The upper load level of a picking robot needs its top surface. Datum: top face of the metal frame beneath, at the tray's centre; z up.

- Frame: about 414 wide and 320 long, 440 wide over a lug at each side, with six windows of 104 x 96 mm in it.
- Lower shell: its upper edge is at z = −1.7 and follows an outline 458 wide and 364 long, with 60 mm corners, sides bowed to 900 radius and ends to 1,800. The tray should close flush with it, with a small even gap.
- Mast: a flat face 183 mm behind the centre.
- Fixing: four ABS bosses, 20 mm in diameter, glued to the tray's underside. They stand in the four outer corners of the frame's windows, 159 mm to each side, 90 mm behind the centre and 96 mm in front of it, and take M4 screws from below.

It carries one tote with a foot up to 370 x 270 mm, long side across, or loose goods, 15 kg either way. The tote must not slide off when the robot brakes, but a picker should be able to lift it out without a struggle. No screw heads on top. Expect knocks and scratches, and 200 a year.

The frame gives the strength, so the tray is a skin that keeps goods in place. I form it in 3 mm ABS over a single mould, saw it off its flange and paint it. That is cheap at this volume, and ABS takes knocks.

A recess 4 mm deep holds the tote's foot, and its floor lies directly on the frame. The recess measures 422 x 328 mm at the floor, inside a 14 mm rim. The foot has over 25 mm of play at the middle of each side and about 10 mm at the corners. The recess's sloped edge lets it lift out easily.

The outer edge follows the lower shell's outline and ends at z = −1, a gap of 0.7 mm. Its sides lean slightly inward to the top, so it leaves the mould. The rim is rounded to 5 mm.

The worst load is 15 kg of loose goods over one window: 0.34 x 0.0147 x 96² / 3² = 5.1 MPa, about an eighth of the plastic's strength.

CAD program (CadQuery, mm):

```python
"""Tray. z = 0 is its lower edge, 1 mm below the frame's top face; its centre is at y = 11, and the mast is toward +y."""

import math
import cadquery as cq

SHELL = 3  # the tray's wall
RIM_R = 5
RUN_OUT = 8
TRAY_PLAN, TRAY_BOWS, TRAY_Y = (458, 364, 60), (900, 1800), 11
TRAY_SEAM_Z = 712
TRAY_Z = 720
TRAY_RIM = 14
TRAY_RECESS = 4


def bowed(width, length, corner, bows, inset=0.0, y=0.0, z=0.0):
    """A rectangle with bowed sides and ends and round corners, moved in by inset."""
    # the corner's centre lies where the side's and the end's arcs, moved in by corner, meet
    a, b = bows[0] - width / 2, bows[1] - length / 2
    side_r, end_r = bows[0] - corner, bows[1] - corner
    d = math.hypot(a, b)
    along = (side_r**2 - end_r**2 + d**2) / (2 * d)
    across = math.sqrt(side_r**2 - along**2)
    cx = -a + (along * a + across * b) / d
    cy = (across * a - along * b) / d

    # where the corner's arc touches the side and the end
    r = corner - inset
    sx, sy = cx + r * (cx + a) / side_r, cy + r * cy / side_r
    ex, ey = cx + r * cx / end_r, cy + r * (cy + b) / end_r
    half_width, half_length = width / 2 - inset, length / 2 - inset

    return (
        cq.Workplane("XY", origin=(0, y, z))
        .moveTo(sx, -sy)
        .threePointArc((half_width, 0), (sx, sy))
        .tangentArcPoint((ex, ey), relative=False)
        .threePointArc((0, half_length), (-ex, ey))
        .tangentArcPoint((-sx, sy), relative=False)
        .threePointArc((-half_width, 0), (-sx, -sy))
        .tangentArcPoint((-ex, -ey), relative=False)
        .threePointArc((0, -half_length), (ex, -ey))
        .tangentArcPoint((sx, -sy), relative=False)
        .close()
    )


def tray_plan(z, inset=0.0):
    return bowed(*TRAY_PLAN, TRAY_BOWS, inset, TRAY_Y, z).val()


def edges_at(part, z):
    return part.edges().filter(lambda e: abs(e.Center().z - z) < 0.01)


def tray_body(wall):
    rim, floor = TRAY_Z - TRAY_SEAM_Z - wall, TRAY_Z - TRAY_SEAM_Z - TRAY_RECESS - wall
    outside = cq.Solid.makeLoft([tray_plan(-RUN_OUT, wall - 0.6), tray_plan(rim, wall + 0.6)], True)
    recess = cq.Solid.makeLoft(
        [tray_plan(floor, TRAY_RIM + TRAY_RECESS - 0.4 * wall), tray_plan(rim, TRAY_RIM - 0.4 * wall)], True
    )
    body = cq.Workplane(obj=outside).cut(cq.Workplane(obj=recess))
    body = edges_at(body, rim).fillet(RIM_R - wall)
    return edges_at(body, floor).fillet(2 + wall)


result = (
    cq.Workplane("XY")
    .box(600, 600, 50, centered=(True, True, False))
    .intersect(tray_body(0))
    .cut(tray_body(SHELL))
)
```
